This is the table on which foam stands in a hot wire cutter. Measure x from its middle, y back from its front edge, and depth from its top.

It drops in from above between two steel side plates whose inner faces are 1382 mm apart. 4 x 30 wood screws come through the 3 mm plates at y 52 and 260, 7.5 mm deep. A steel bearer, 60 mm wide, supports it along its whole length at y 149, 15 mm deep. A hanging cable limits it to 320 mm front to back.

Four clamps sit at x -520, -210, 180 and 520. Each is held by an M5 thumb screw, at y 101 or y 17, that reaches 13 mm deep and is tightened often. Behind each clamp is a foam stop with two 3 mm wood screws, at x ±8 from the clamp, at y 221 or y 238. The foam weighs up to 42 N. Indoor use; 100 a year.

The bearer carries the weight, so the board only has to be flat, hold screws and cost little. Painted MDF, 15 mm thick, does that.

It measures 1380 x 310 mm. That leaves 1 mm at each end between the plates, and a 1 mm chamfer on both lower end edges guides it in.

Thumb screws that are tightened often would soon strip bare MDF, so each of the eight places gets a threaded insert from below. The pilot is 7.5 mm wide and 11 mm deep, with a 5.5 mm hole on through the top. Tightening a clamp draws the insert's flange against the underside and can't pull it out.

The board is routed underside up, which cuts outline, insert holes and chamfers in one set-up. A jig then places the pilots: 2 mm wide and 11.5 deep for the stops, 2.8 mm wide and 30 deep in the end edges.

The part in CadQuery (millimetres):

```python
"""Table."""

import cadquery as cq

CLEAR = {3: 3.4, 4: 4.5, 5: 5.5, 6: 6.6}
PLATE_T = 3
FRAME_HALF = 694
TABLE_PLAY, TABLE_LEAD_IN = 1, 1  # at each end; the welding jig holds the plates' spacing within 1
TABLE_L = 2 * (FRAME_HALF - PLATE_T - TABLE_PLAY)
TABLE_W = 310
TABLE_T = 15
TABLE_SCREW_Y = (52, 260)
TABLE_PILOT = (2.8, 30)
CLAMP_X = (-520, -210, 180, 520)
KNOB_Y = 101
KNOB_ROWS = 84
KNOB_HOLES = [(x, y) for y in (KNOB_Y, KNOB_Y - KNOB_ROWS) for x in CLAMP_X]  # the front row is for thick foam
INSERT_PILOT = (7.5, 11)
STOP_Y = 229
STOP_SCREWS = [(-8, -8), (8, -8)]
STOP_PILOT = (2, 11.5)
STOP_SHIFT = 17  # a second pair of pilots under each stop sets it back for foam 190 thick
STOP_HOLES = [(x + dx, STOP_Y + dy + back) for back in (0, STOP_SHIFT) for x in CLAMP_X for dx, dy in STOP_SCREWS]

table = (
    cq.Workplane("XY", origin=(0, 0, -TABLE_T))
    .box(TABLE_L, TABLE_W, TABLE_T, centered=(True, False, False))
    .edges("<Z and |Y")
    .chamfer(TABLE_LEAD_IN)
    .faces("<Z")
    .workplane(origin=(0, 0, 0))
    .pushPoints([(x, -y) for x, y in KNOB_HOLES])  # y points to the front when seen from below
    .cboreHole(CLEAR[5], INSERT_PILOT[0], INSERT_PILOT[1])
    .faces(">Z")
    .workplane(origin=(0, 0, 0))
    .pushPoints(STOP_HOLES)
    .hole(STOP_PILOT[0], STOP_PILOT[1])
)
for end, s in (("<X", -1), (">X", 1)):
    table = (
        table.faces(end)
        .workplane(origin=(0, 0, -TABLE_T / 2))
        .pushPoints([(s * y, 0) for y in TABLE_SCREW_Y])
        .hole(TABLE_PILOT[0], TABLE_PILOT[1])
    )

result = table
```
